This is the front wall of a busway housing, 115 mm wide and 460 mm long; 1,500 a year. It also sheds heat and is part of the earth path. Take x from mid-width, y inward from the outer face, z from the lower end.

- Side covers clasp each edge between y = -0.5 and 3, from x = 43 to 57.5. Their inner lips have a groove 3 wide and 1.8 deep at x = ±50.
- Support channels bear at x = ±38, y = 11, z = 100, 230 and 360, each by an M4 screw along x that reaches in to x = 31.
- Insulating combs end at y = 30.4 and need a stop there, between x = 26 and 34.
- Hanger hooks enter from outside at any height, between x = 12 and 30 on both sides, 9 mm deep, and pull outward along x with 2.5 kN each.
- A live bar's face is at y = 42.5, x = ±20: keep 10 mm away.

Everything but the screw holes runs the full length, so one extrusion in 6063-T6 can hold it all, sawn to 460 mm. It is passivated, not anodised, so that its seats conduct.

For the hooks there is a dovetail recess, 55 mm wide at the mouth and 61 mm inside. Its undercut slopes 3 mm over 4 mm of depth and draws a hook in as it is pulled. The floor lies 13.5 mm deep, clear of the hooks' 9 mm. Three cooling ribs stand within x = ±10.1, so the hooks pass them.

The edge flanges are 2.5 mm thick. A bead 1.8 mm high on each enters the cover's groove by 1.3 mm.

Bosses carry the support channels at x = ±38. Their M4 threads run 7.5 mm, right through into the recess, so a tap can pass. Rails reach y = 30, leaving the combs 0.4 mm, and stay 14 mm from the live bar.

The part in build123d (millimetres):

```python
"""Front profile."""

from build123d import *

WIDTH = 115
FOOT_Z = 40  # height of the profile's lower end in the assembly; SUPPORT_Z counts from the same zero
PROFILE_LENGTH = 460
WALL = 2.5
RECESS_MOUTH, RECESS_FLOOR, RECESS_DEPTH = 27.5, 30.5, 13.5  # half widths of the dovetail, and its depth
UNDERCUT_DEPTH = 4  # so steep that it draws the hooks in without friction
RIBS, RIB_PITCH, RIB_HEIGHT, RIB_ROOT, RIB_TIP = 3, 9, 10, 2.2, 1.8
BOSS_X, BOSS_Y, BOSS_WIDTH = 38, 11, 8.5
RAIL_X, RAIL_TIP, RAIL_DEPTH = 33.5, 26.5, 30
LINE_X, LINE_DEPTH = 19.5, 0.4
BEAD_X, BEAD_WIDTH, BEAD_HEIGHT = 50, 2, 1.8  # on each flange, for the groove in a cover's lip
DIE_RADIUS = 0.4
ANCHOR_COMB_Z, GUIDE_COMB_Z = 140, (270, 400)
SUPPORT_Z = (ANCHOR_COMB_Z, *GUIDE_COMB_Z)
CARRIER_SCREW = 4


def mirrored(half):
    """A closed outline from its half at +x."""
    return half + [(-x, y) for x, y in reversed(half)]


def profile_section():
    floor, back = RECESS_DEPTH, RECESS_DEPTH + WALL
    boss_from, boss_to = BOSS_Y - BOSS_WIDTH / 2, BOSS_Y + BOSS_WIDTH / 2
    with BuildSketch() as section:
        Polygon(*mirrored([
            (RECESS_FLOOR, floor), (RECESS_FLOOR, UNDERCUT_DEPTH), (RECESS_MOUTH, 0), (WIDTH / 2, 0), (WIDTH / 2, WALL),
            (RAIL_X, WALL), (RAIL_X, boss_from), (BOSS_X, boss_from), (BOSS_X, boss_to), (RAIL_X, boss_to),
            (RAIL_X, RAIL_DEPTH), (RAIL_TIP, RAIL_DEPTH), (RAIL_TIP, RAIL_DEPTH - WALL),
            (RAIL_X - WALL, RAIL_DEPTH - WALL), (RAIL_X - WALL, back)]), align=None)
        with Locations((0, floor)), GridLocations(RIB_PITCH, 0, RIBS, 1):  # cooling ribs
            Polygon(*mirrored([(RIB_TIP / 2, -RIB_HEIGHT), (RIB_ROOT / 2, 0)]), align=None)
        with Locations((0, WALL)), GridLocations(2 * BEAD_X, 0, 2, 1):
            Rectangle(BEAD_WIDTH, 2 * BEAD_HEIGHT)
        fillet(section.vertices(), DIE_RADIUS)
        with Locations((0, floor)), GridLocations(2 * LINE_X, 0, 2, 1):  # drill lines
            RegularPolygon(LINE_DEPTH, 4, mode=Mode.SUBTRACT)
    return section.sketch


with BuildPart() as profile:
    extrude(profile_section(), PROFILE_LENGTH, dir=(0, 0, 1))
    for side in (-1, 1):  # M4 threads for the carriers run out behind the undercut
        with Locations(*[Plane((side * BOSS_X, BOSS_Y, z - FOOT_Z), z_dir=(side, 0, 0)) for z in SUPPORT_Z]):
            Hole(CARRIER_SCREW / 2, BOSS_X - RECESS_MOUTH)

result = profile.part
```
